A cargo drone's hub needs a cover against sun, dust and light rain. Datum: hub centre at the height of the arm axes; mm, +y rearward.

- It rests on four M4 posts, tops at z 42, radius 280, at 67.5°, 112.5°, 202.5° and 337.5°.
- It covers two plates, z −33 to 33: an octagon 516 across flats, with a lobe over each arm that tapers from 95 wide to 63 at radius 340. Screw heads on the upper one reach z 36.3.
- Arms leave at 22.5° and every 45° on, 60 wide; on one side of each, a bolt reaches 38 from its axis and a switch 34.5. A collar turned by hand starts at radius 359.
- Battery packs slide out below, along x, tops at z −40. Leg tubes pass below, tops at z −41.5.
- Inside, tops to clear: antennas 56 across at (0, 150), z 78, and (0, −182), z 53; flight controller, 64 square at (0, 15), z 58; radio, 50 × 70 at (80, 0), z 54; supply board, 110 × 76 at (0, −110), z 48 with its leads, two of which arch to z 50 at (±159, −11).
- Hand tools remove it. 50 a year.

A thin shell of this size, needed 50 times a year, suits vacuum forming over one raised tool. ASA stands sunlight well, and I use 3 mm sheet: the tool has about 1.7 times the area of its plan, so forming leaves about 1.8 mm on average, more on the roof and less on the skirt. The model draws an even 2 mm. The skirt has 3 degrees of draft and rounded edges so that it releases.

The skirt follows the hub's star at about 8 mm and ends at z −38, below the lower plate but 2 mm above the packs and 3.5 mm above the legs. A router cuts the lobes off at radius 350. That opens them for the arms, with 3 mm beside the switches, and leaves 9 mm to the collars.

Most of the roof stays low: its underside, at z 37, is only 0.7 mm over the screw heads, and a warped sheet may touch them. It rises in blended steps over the electronics, and only the rear antenna needs real height: a round boss reaches z 84 and clears it by 4 mm. The supply board's two arching leads have only 1 mm under the sloping flank; a warped sheet may rub them, so they need a thin sleeve there. Each flank carries five shallow ribs. Four raised seats let the sheet rest on its posts, with 5 mm holes that give the M4 screws room for forming errors.

The model, in build123d:

```python
"""Canopy."""

import functools
import math
from build123d import *

ARMS = 8
ARM_PITCH = 360 / ARMS
FIRST_ARM = 247.5
STAR_FLAT, STAR_SIDE, STAR_SIDE_ANGLE = 268, 106, 79
PLATE_TIP = 340
CANOPY_WALL, CANOPY_DRAFT, CANOPY_EDGE_R, TIER_BLEND = 2, 3, 6, 12
CANOPY_BOTTOM, CANOPY_TOP, CANOPY_TIP, CANOPY_TRIM = -38, 39, 350, 14
SHOULDER = (CANOPY_TOP, 58, [(-62, 226, 196), (-12, 232, 130), (45, 252, 215), (90, 254, 226)])
SHIELD = (SHOULDER[1], 69, [(-90, 206, 186), (-55, 176, 156), (-20, 120, 98), (0, 126, 104), (48, 205, 184), (90, 220, 201)])
SPINE = (SHIELD[1], 79, [(-90, 150, 112), (-13, 54, 34), (55, 178, 160), (90, 198, 180)])
RIB_W, RIB_H, RIB_FIRST, RIB_PITCH, RIB_SPAN = 13, 2.4, 12, 19, ((-5, 125), (-5, 135), (-5, 145), (-5, 155), (-5, 165))
BOSS_Y, BOSS_D, BOSS_TOP = 142, 166, 84
SEAT_R, SEAT_ARMS, SEAT_D, SEAT_Z = 280, (2, 4, 5, 7), 38, 42


def polar(r, angle):
    return r * math.cos(math.radians(angle)), r * math.sin(math.radians(angle))


def corners(edges):
    """The corners of a polygon whose edges are (direction of the normal, distance)."""
    points = []
    for (a, p), (b, q) in zip(edges, edges[1:] + edges[:1]):
        (ax, ay), (bx, by) = polar(1, a), polar(1, b)
        points.append(((p * by - q * ay) / (ax * by - ay * bx), (q * ax - p * bx) / (ax * by - ay * bx)))
    return points


def holes(plane, points, d, depth):
    """Holes that start on a plane and run against its normal."""
    with Locations(plane), Locations(*points):
        Cylinder(d / 2, depth, align=(Align.CENTER, Align.CENTER, Align.MAX), mode=Mode.SUBTRACT)


def block(x0, x1, y0, y1, z0, z1, mode=Mode.ADD):
    with Locations(((x0 + x1) / 2, (y0 + y1) / 2, (z0 + z1) / 2)):
        Box(abs(x1 - x0), abs(y1 - y0), abs(z1 - z0), mode=mode)


def level(z, up=1):
    """A level plane that looks up or down and keeps x; looking down, its y is the piece's -y."""
    return Plane((0, 0, z), (1, 0, 0), (0, 0, up))


def arm_angle(k):
    return FIRST_ARM + k * ARM_PITCH


def star(inset, tip):
    """The hub's outline: an octagon with a tapering lobe over each arm."""
    edges = []
    for a in map(arm_angle, range(ARMS)):
        edges += [(a - ARM_PITCH / 2, STAR_FLAT - inset), (a - STAR_SIDE_ANGLE, STAR_SIDE - inset), (a, tip), (a + STAR_SIDE_ANGLE, STAR_SIDE - inset)]
    return corners(edges)


CANOPY_SCREWS = [polar(SEAT_R, arm_angle(k)) for k in SEAT_ARMS]


def tier(z0, z1, edges):
    """A step of the roof, with flat flanks and blended corners."""
    with BuildPart(mode=Mode.PRIVATE) as step:
        block(-CANOPY_TIP, CANOPY_TIP, -CANOPY_TIP, CANOPY_TIP, z0 - 1, z1)
        for angle, foot, top in edges:
            for a in {angle % 360, (180 - angle) % 360}:
                split(bisect_by=Plane((*polar(foot, a), z0), z_dir=(*polar(z1 - z0, a), foot - top)), keep=Keep.BOTTOM)
        fillet([e for e in step.edges() if z0 < e.center().Z < z1 - 0.5], 2 * TIER_BLEND)
        fillet(step.faces().sort_by(Axis.Z)[-1].edges(), TIER_BLEND)
    return step.part


def mound(x, y, d, z0, z1, slope=28):
    with BuildPart(mode=Mode.PRIVATE) as cone:
        with Locations((x, y, z0)):
            Cone(d / 2, d / 2 - (z1 - z0) / math.tan(math.radians(slope)), z1 - z0, align=(Align.CENTER, Align.CENTER, Align.MIN))
        fillet(cone.edges().sort_by(Axis.Z)[-1], 6)
    return cone.part


@functools.cache
def roof():
    """All that rises from the canopy's flat top: tiers, ribs, antenna boss and screw seats."""
    z0, z1, edges = SHOULDER
    angle, foot, top = edges[1]
    up_slope = Vector(*polar(top - foot, angle), z1 - z0).normalized()
    along = Vector(*polar(1, angle + 90), 0)
    with BuildPart(mode=Mode.PRIVATE) as ribs:
        with BuildSketch(Plane((*polar(foot, angle), z0), along, along.cross(up_slope)).offset(-0.5)):
            for k, (start, end) in enumerate(RIB_SPAN):
                with Locations(((start + end) / 2, RIB_FIRST + k * RIB_PITCH)):
                    SlotOverall(end - start, RIB_W + 2)
        extrude(amount=RIB_H + 0.5, taper=62)
        mirror(about=Plane.YZ)
    seats = [mound(x, y, SEAT_D + 4, CANOPY_TOP - 1, SEAT_Z + CANOPY_WALL) for x, y in CANOPY_SCREWS]
    return [tier(*SHOULDER), tier(*SHIELD), tier(*SPINE), *ribs.solids(), mound(0, BOSS_Y, BOSS_D, SHIELD[0] - 1, BOSS_TOP, 32), *seats]


def canopy_body(wall, bottom):
    """The canopy as a solid, a wall under its skin and with its lobes untrimmed."""
    lean = math.tan(math.radians(CANOPY_DRAFT))
    low, high = ([(x, y, z) for x, y in star(wall + z * lean, CANOPY_TIP + CANOPY_TRIM - wall - z * lean)] for z in (bottom, CANOPY_TOP - wall))
    sides = [[low[i - 1], low[i], high[i], high[i - 1]] for i in range(len(low))]
    with BuildPart(mode=Mode.PRIVATE) as body:
        add(Solid(Shell([Face(Wire.make_polygon(loop)) for loop in (low[::-1], high, *sides)])))
        upright = lambda tips: [e for e in body.edges() if abs(e.tangent_at().Z) > 0.9 and (math.hypot(e.center().X, e.center().Y) > PLATE_TIP) == tips]
        fillet(upright(True), CANOPY_EDGE_R + 4 - wall)
        fillet(upright(False), CANOPY_EDGE_R + wall)
        fillet(body.faces().sort_by(Axis.Z)[-1].edges(), CANOPY_EDGE_R - wall)
        add([Pos(0, 0, -wall) * feature for feature in roof()])
    return body.part


outside, inside = canopy_body(0, CANOPY_BOTTOM), canopy_body(CANOPY_WALL, CANOPY_BOTTOM - 1)
with BuildPart() as canopy:
    add(outside)
    add(inside, mode=Mode.SUBTRACT)
    with PolarLocations(CANOPY_TIP + CANOPY_TRIM, ARMS, FIRST_ARM):
        Box(2 * CANOPY_TRIM, STAR_SIDE, 4 * CANOPY_TOP, mode=Mode.SUBTRACT)
    holes(level(SEAT_Z + CANOPY_WALL), CANOPY_SCREWS, 5, 2 * CANOPY_WALL)

result = canopy.part
```
